Design the cover that closes the underside of a quadcopter's hollow keel and stiffens it in twist; each arm lifts up to 45 N. Datum: keel rim at z 0, x right, y forward, mm. Rim corners, right half: (34, 135), (52, 130), (70, 101), (64, 97), (58, 86), (58, -107), (44, -127). Fourteen keel bosses, 4.6 across, end at z -4 and take 2.2 mm thread-forming screws, each with a 0.5 mm sealing washer under its head: x ±50.8 at y 66, 34, 0, -42, -86; (±31, 127.8); (±30, -119.8). At y -60, 8 mm lens barrels with O-rings enter from inside at x ±6 and ±49, and 13 mm lamps sit at x ±25. A 10 mm beacon sits at (0, -4), a 9 mm grommet at (-32, 66). Lens fronts and a camera bracket's seat lie at z -8. The bracket hangs on two 2.9 mm screws at (±26, 96), 12 N together. Rainproof; 20,000 yearly.

The cover has to seal, carry shear and hold many small parts, so it is one injection moulding in PA6-GF30. Its rim stops 1.35 mm below the keel's, which leaves room for a squeezed foam gasket. Foam carries no shear, so each keel boss enters a 4.9 mm seat, 1.5 mm deep, before its screw pulls tight. Fourteen such seats tie the two parts together and close the keel into a box.

The floor is 1.8 mm thick and meets the walls in a 1.2 mm inside radius. Screw heads sink into 2.2 mm recesses, each on its sealing washer, because these holes lie inside the gasket and would otherwise let rain into the keel. Lens holes are 8.3 mm, and on the inside each opens through a 20° cone in a short collar, so that the O-ring is squeezed gradually and not cut. The bracket's screws enter blind posts that stand 7.5 mm above the floor. Their closed tops keep water out. The outer walls slope inward toward the floor, which also releases the part from its mould.

The model, in CadQuery:

```python
"""Belly cover. Z counts from the ground under the aircraft, so the keel's rim, z 0 in the brief, lies at z 253 here."""

import math
import cadquery as cq

DRAFT = 1.0
LEAST_DRAFT = 0.6
WALL = 1.8  # covers and shells
LEAD_IN, LEAD_IN_ANGLE, LEAD_IN_WALL = 1.5, 20, 1.6  # the cone through which an O-ring enters its bore (ISO 3601-2)
CLEAR = 2.6
BOSS = 4.8
HEAD_ROOM = 4.8
GASKET_GAP = 1.35
FRONT_ARM = dict(x=89, y=132, heading=31)
REAR_ARM = dict(x=78, y=-135, heading=-35)
PLUG_END = -35
FRAME_BOTTOM = 253
FRAME_HALF = 58
FRAME_FRONT = 135
FRAME_WALL = 2.5
HORN_HALF = 17
BELLY_TOP, BELLY_BOTTOM = FRAME_BOTTOM - GASKET_GAP, 245
BELLY_SCREW_X, BELLY_SEAT, BELLY_SPIGOT = 50.8, BELLY_BOTTOM + 4, 1.5
FLANK_SCREWS = [(s * BELLY_SCREW_X, y) for s in (-1, 1) for y in (66, 34, 0, -42, -86)]
END_SCREWS = [(s * x, y) for s in (-1, 1) for x, y in ((31, 127.8), (30, -119.8))]
BELLY_SCREWS = FLANK_SCREWS + END_SCREWS
STEREO_BASE = 98
TOF_HALF = 6
BOTTOM_SENSOR_Y = -60
LAMP_X = 25
LENS_D = 8
LENS_BORE = LENS_D + 0.3
LENS_COLLAR = LENS_BORE + 2 * LEAD_IN_WALL
LOWER_BEACON_Y = -4
REAR_BRACKET_SCREWS = [(-26, 96), (26, 96)]
SIDES = (-1, 1)


def tan(degrees):
    return math.tan(math.radians(degrees))


def outline(corners, level):
    """The edges of a closed outline through corners (x, y, radius): an arc and a line for each corner."""
    points = [cq.Vector(x, y, level) for x, y, _ in corners]
    arcs = []
    for i, (_, _, radius) in enumerate(corners):
        corner = points[i]
        back = (points[i - 1] - corner).normalized()
        ahead = (points[(i + 1) % len(points)] - corner).normalized()
        half = back.getAngle(ahead) / 2
        setback = radius / math.tan(half)
        middle = corner + (back + ahead).normalized() * (radius / math.sin(half) - radius)
        arcs.append((corner + back * setback, middle, corner + ahead * setback))
    edges = []
    for arc, following in zip(arcs, arcs[1:] + arcs[:1]):
        edges += [cq.Edge.makeThreePointArc(*arc), cq.Edge.makeLine(arc[2], following[0])]
    return edges


def symmetric(*half):
    """The corners of a closed outline from those of its right half."""
    return [*half, *[(-x, y, radius) for x, y, radius in reversed(half)]]


def level(z):
    return cq.Workplane("XY", origin=(0, 0, z))


def blend(*sections):
    """A ruled loft through (level, corners) sections with like edges; flat walls stay flat."""
    rims = [outline(corners, z) for z, corners in sections]
    faces = [cq.Face.makeFromWires(cq.Wire.assembleEdges(rim)) for rim in (rims[0], rims[-1])]
    for low, high in zip(rims, rims[1:]):
        for a, b in zip(low, high):
            if a.geomType() == "LINE" and a.tangentAt(0).cross(b.tangentAt(0)).Length < 1e-9:
                wall = [a.startPoint(), a.endPoint(), b.endPoint(), b.startPoint()]
                faces.append(cq.Face.makeFromWires(cq.Wire.makePolygon(wall, close=True)))
            else:
                faces.append(cq.Face.makeRuledSurface(a, b))
    return cq.Workplane(obj=cq.Solid.makeSolid(cq.Shell.makeShell(faces)).fix())


def beside_arm(arm, along, across):
    """X runs out along the arm from its hinge."""
    frame = cq.Location((arm["x"], arm["y"], 0), (0, 0, 1), arm["heading"])
    return (frame * cq.Location((along, across, 0))).toTuple()[0][:2]


def keel_plan(inset=0.0, radius=4, behind_horn=1.5):
    """The keel without its horns, drawn in from the frame's outside."""
    along, side = PLUG_END + FRAME_WALL - inset, FRAME_HALF - inset
    return symmetric(
        (34 - inset / 5, FRAME_FRONT - inset, radius),
        (*beside_arm(FRONT_ARM, along, HORN_HALF - inset / 3), radius),
        (*beside_arm(FRONT_ARM, along, inset - HORN_HALF), behind_horn),
        (*beside_arm(FRONT_ARM, -38.9 - inset / 4, inset - HORN_HALF), 6),
        (side, 86 + inset / 4, 20),
        (side, beside_arm(REAR_ARM, along, 11.5 - inset / 3)[1], radius),
        (*beside_arm(REAR_ARM, along, -13 + inset / 2), radius),
    )


def sensor_row(y):
    """Two cameras and the two eyes of a rangefinder, in a row along x."""
    return [(s * x, y) for s in SIDES for x in (STEREO_BASE / 2, TOF_HALF)]


LAMP_HOLE, BEACON_HOLE, GROMMET_HOLE, GROMMET_AT = 13, 10, 9, (-32, 66)

floor = BELLY_BOTTOM + WALL
cover = blend((BELLY_TOP, keel_plan(0.2)), (BELLY_TOP - 2, keel_plan(0.4)), (BELLY_BOTTOM, keel_plan(3.2)))
room = blend((BELLY_TOP, keel_plan(2.5)), (floor, keel_plan(4.2)))
cover = cover.cut(room.faces("<Z").edges().fillet(1.2))

# Short collars inside a cover, which hold the lead-ins of the lenses' O-rings
rangefinder_collar = (
    cq.Sketch()
    .rect(2 * TOF_HALF + LENS_COLLAR, LENS_COLLAR)
    .vertices()
    .fillet(LENS_COLLAR / 2 - 0.5)
)
cover = cover.union(
    cq.Workplane("XY", origin=(0, BOTTOM_SENSOR_Y, floor - 0.3))
    .placeSketch(rangefinder_collar)
    .extrude(LEAD_IN + 0.3, taper=DRAFT)
)
cover = cover.union(
    level(floor - 0.3)
    .pushPoints([(s * STEREO_BASE / 2, BOTTOM_SENSOR_Y) for s in SIDES])
    .circle(LENS_COLLAR / 2)
    .extrude(LEAD_IN + 0.3, taper=DRAFT)
)

cover = cover.union(
    level(floor - 0.5)
    .pushPoints(BELLY_SCREWS)
    .circle((HEAD_ROOM + 3.4) / 2)
    .extrude(BELLY_SEAT + BELLY_SPIGOT - floor + 0.5, taper=DRAFT)
)
cover = cover.cut(
    level(BELLY_SEAT)
    .pushPoints(BELLY_SCREWS)
    .circle((BOSS + 0.1) / 2 - BELLY_SPIGOT * tan(LEAST_DRAFT))
    .extrude(BELLY_SPIGOT, taper=-LEAST_DRAFT)
)
cover = cover.cut(level(BELLY_BOTTOM).pushPoints(BELLY_SCREWS).circle(HEAD_ROOM / 2).extrude(2.2, taper=DRAFT))
cover = cover.cut(level(BELLY_BOTTOM).pushPoints(BELLY_SCREWS).circle(CLEAR / 2).extrude(BELLY_TOP - BELLY_BOTTOM))

cover = cover.union(level(floor).pushPoints(REAR_BRACKET_SCREWS).circle(6.2 / 2).extrude(7.5, taper=DRAFT))
cover = cover.cut(level(BELLY_BOTTOM).pushPoints(REAR_BRACKET_SCREWS).circle(2.4 / 2).extrude(WALL + 6))
cover = cover.cut(
    level(BELLY_BOTTOM).pushPoints([(0, REAR_BRACKET_SCREWS[0][1])]).circle(7 / 2).extrude(0.4, taper=10)
)  # clears the bracket's gate mark

cover = cover.cut(
    level(BELLY_BOTTOM)
    .pushPoints(sensor_row(BOTTOM_SENSOR_Y))
    .circle(LENS_BORE / 2)
    .pushPoints([(s * LAMP_X, BOTTOM_SENSOR_Y) for s in SIDES])
    .circle(LAMP_HOLE / 2)
    .pushPoints([(0, LOWER_BEACON_Y)])
    .circle(BEACON_HOLE / 2)
    .pushPoints([GROMMET_AT])
    .circle(GROMMET_HOLE / 2)
    .extrude(WALL)
)

# Opens O-rings' bores into cones with a rounded throat
r, length = LENS_BORE / 2, LEAD_IN + 1
setback = 1 * tan(LEAD_IN_ANGLE / 2)  # of the throat's radius of 1
slope = math.radians(LEAD_IN_ANGLE)
lead_in = (
    cq.Workplane("XZ")
    .moveTo(0, -1)
    .lineTo(r, -1)
    .lineTo(r, -setback)
    .tangentArcPoint((r + setback * math.sin(slope), setback * math.cos(slope)), relative=False)
    .lineTo(r + length * tan(LEAD_IN_ANGLE), length)
    .lineTo(0, length)
    .close()
    .revolve(360, (0, 0, 0), (0, 1, 0))
)
for x, y in sensor_row(BOTTOM_SENSOR_Y):
    cover = cover.cut(lead_in.translate((x, y, floor)))

result = cover
```
